Stray light must be kept from two parallel beams inside a camera. One cover is needed over each. Datum: optical axis, base plate 17 below it, and the rear face of the lens holder (y = 0); mm.

- The beam is 28 wide at the lens.
- M3 threads in the base, 22.5 to one side of the axis, at y 12 and 77.
- On the other side the base ends 13 from the axis. The housing, which slides on along y, has a rib there from 14 outward, up to 3.5 above the base, and another rib 18 out.
- A circuit board lies 30 above the base.
- Beneath each beam the base has an opening, from 13 on the threads' side of the axis to 7 on the other, y 7 to 71.
- On one beam, a block 26 wide and 28 high begins at y 79. In front of it, at y 63 to 75, is a focus ring, and at y 83 a clamp screw. Both are worked from the rib side.
- On the other beam, a lamp's plug begins at y 89.1.
- 800 a year, two per unit.

The cover can be fastened on one side only, since the base ends beneath it on the other. A folded U with two feet does this in one piece. At 800 a year, laser cutting and bending need no special tool.

I use 0.8 mm 5052, which bends to a 0.8 mm inside radius without cracking, and anodise it black. The U is 32 mm wide, so the 28 mm beam has 1.2 mm a side. It is 29.2 mm high: the roof passes 0.4 mm over the 28 mm block and 0.8 mm under the board.

The free skirt is 23 mm deep and ends 6.2 mm above the base. The housing's rib therefore slides past 2.7 mm below it. The skirt also stops 31 mm short of one end, which leaves the focus ring and clamp screw open to fingers and driver. Over the other beam the same cover is turned end for end. It is 88 mm long and stands at y 0.5 to 88.5, which leaves 0.6 mm to the lamp's plug.

The cover does nothing against light from below, which still comes in through the 20 x 64 mm opening in the base. Matt black adhesive foil, 24 x 70 mm, must be stuck over each opening before the cover goes on.

Light also comes in from the side, where the skirt stops 31 mm short. A flap of the same foil, 35 x 33 mm, must close this on each cover: 8 mm of its width is stuck to the roof before the cover goes on, and the rest is folded down and stuck to the skirt once the focus is clamped, before the housing slides on. Beneath the skirt, 2.7 mm stay open above the rib. Whether light from there disturbs the camera must be tested with the lamp off.

The part in CadQuery (millimetres):

```python
"""Light hood. It stands on the base at z = 0 over an optical axis, with its feet toward -x. Its middle is y = 0, which lies 44.5 behind the lens holder."""

import cadquery as cq

CLEAR = {2.5: 2.9, 3: 3.4, 4: 4.5, 5: 5.5}
HOOD_L = 88
HOOD_W = 32
HOOD_H = 29.2
HOOD_SKIRT = 23
HOOD_T = 0.8
HOOD_R = 0.8
HOOD_OPENING = 31  # the skirt stops short, so that the focus ring can be turned and clamped with the circuit board in place
TAB_W, TAB_L, TAB_Y, TAB_HOLE = 12, 11, 32.5, 6.5  # feet of a hood
UP = (True, True, False)

outer, inner = HOOD_W / 2, HOOD_W / 2 - HOOD_T
roof = HOOD_H - HOOD_T
hood = (
    cq.Workplane("XZ")
    .workplane(offset=-HOOD_L / 2)
    .polyline([
        (-outer - TAB_L, 0),
        (-inner, 0),
        (-inner, roof),
        (inner, roof),
        (inner, HOOD_H - HOOD_SKIRT),
        (outer, HOOD_H - HOOD_SKIRT),
        (outer, HOOD_H),
        (-outer, HOOD_H),
        (-outer, HOOD_T),
        (-outer - TAB_L, HOOD_T),
    ])
    .close()
    .extrude(HOOD_L)
)
# inside and outside of each bend
for x, z, r in [
    (-outer, HOOD_T, HOOD_R),
    (-inner, 0, HOOD_R + HOOD_T),
    (-inner, roof, HOOD_R),
    (-outer, HOOD_H, HOOD_R + HOOD_T),
    (inner, roof, HOOD_R),
    (outer, HOOD_H, HOOD_R + HOOD_T),
]:
    hood = hood.edges(cq.selectors.NearestToPointSelector((x, 0, z))).fillet(r)

# only two feet are left of the flange
feet = (
    cq.Workplane("XY", origin=(-HOOD_W / 2, 0, 0))
    .rarray(1, 2 * TAB_Y, 1, 2)
    .rect(2 * TAB_L, TAB_W)
    .extrude(HOOD_R + 2 * HOOD_T)
)
flange = (
    cq.Workplane("XY", origin=(-HOOD_W / 2, 0, 0))
    .rect(2 * TAB_L, HOOD_L)
    .extrude(HOOD_R + 2 * HOOD_T)
    .cut(feet)
)
opening = cq.Workplane("XY", origin=(HOOD_W / 2, HOOD_L / 2, 0)).box(
    2 * (HOOD_R + 2 * HOOD_T), 2 * HOOD_OPENING, HOOD_H, centered=UP
)
holes = (
    cq.Workplane("XY", origin=(-HOOD_W / 2 - TAB_HOLE, 0, 0))
    .rarray(1, 2 * TAB_Y, 1, 2)
    .circle(CLEAR[3] / 2)
    .extrude(2 * HOOD_T, both=True)
)

result = hood.cut(flange).cut(opening).cut(holes)
```
